The leg of a motorcycle side stand runs from a forged steel fork to a steel foot plate. Along its axis the joints are 237 mm apart. The upper joint plane is tilted 20 degrees toward the inboard side; there a taper growing from 15 to 16.6 mm centres the leg, and a 15 mm spigot reaches 16.5 mm into it. The lower plane is tilted 37 degrees, in a direction turned 34 degrees round the axis from inboard toward the rear. A 10 mm spring peg stands 7 mm deep in the inboard side, 117 mm from the top, leaning 20 degrees toward the fork. At the worst load the leg bends with 217 N m at the top and about half that at the peg. The whole stand may weigh 1.5 kg, so grams count. It must resist water and salt, inside too. We build 40,000 a year.

Bending at the top decides the section. A tube of 22.2 mm with a 3.2 mm wall has a modulus of 799 mm³, so 217 N m gives 272 MPa, against 355 MPa yield in S355. With a 2 mm wall it would be about 370 MPa. A solid bar of the same strength would weigh some 0.23 kg more. The 15.8 mm bore also seats on the fork's taper.

It is stock tube, sawn with a mitre at each end to suit the two joint planes. The peg's seat is drilled to 10.1 mm through the inboard wall only, along the peg's own slant; the opposite wall stays whole. While the ends are being welded, this hole lets hot air out. The peg's weld then closes it, so the tube ends up sealed against water. Black coating follows after welding.

CAD program (CadQuery, mm):

```python
"""Leg tube."""

import math

import cadquery as cq

CRANK_AT, CRANK, NECK_L = 28, 20, 11  # where the leg turns outward, by how much, and how far on the tube begins
SEAT_PLAY = 0.1
TUBE_D, TUBE_L = 22.2, 237
WALL = 3.2
MITRE, MITRE_TURN = 37, 34  # the slant of the foot, and its direction round the tube: parked, the sole lies flat
PEG_AT = 152
PEG_D = 10
PEG_SUNK = 7  # its hole vents the tube while both ends are welded; the peg's own weld then seals it against water
TUBE_START = cq.Workplane("XY").transformed(rotate=(0, CRANK, 0))
TUBE_END = (
    cq.Workplane("XY", origin=(0, 0, TUBE_L))
    .transformed(rotate=(0, 0, MITRE_TURN))
    .transformed(rotate=(0, MITRE, 0))
)


def on_tube(x):
    """The place on the inboard crest of the tube that lies x from the pivot."""
    crank = math.radians(CRANK)
    z = (x - CRANK_AT - TUBE_D / 2 * math.sin(crank)) / math.cos(crank) - NECK_L
    return (TUBE_D / 2, 0, z)  # z runs down the leg, x is inboard


PEG_SEAT = cq.Workplane("XY", origin=on_tube(PEG_AT)).transformed(rotate=(0, 90 + CRANK, 0))

tube = (
    cq.Workplane("XY")
    .workplane(offset=-TUBE_D)
    .circle(TUBE_D / 2)
    .circle(TUBE_D / 2 - WALL)
    .extrude(TUBE_L + 2 * TUBE_D)
    .cut(TUBE_START.rect(4 * TUBE_D, 4 * TUBE_D).extrude(-2 * TUBE_D))
    .cut(TUBE_END.rect(4 * TUBE_D, 4 * TUBE_D).extrude(2 * TUBE_D))
    .cut(PEG_SEAT.circle((PEG_D + SEAT_PLAY) / 2).extrude(PEG_SUNK, both=True))
)

result = tube
```
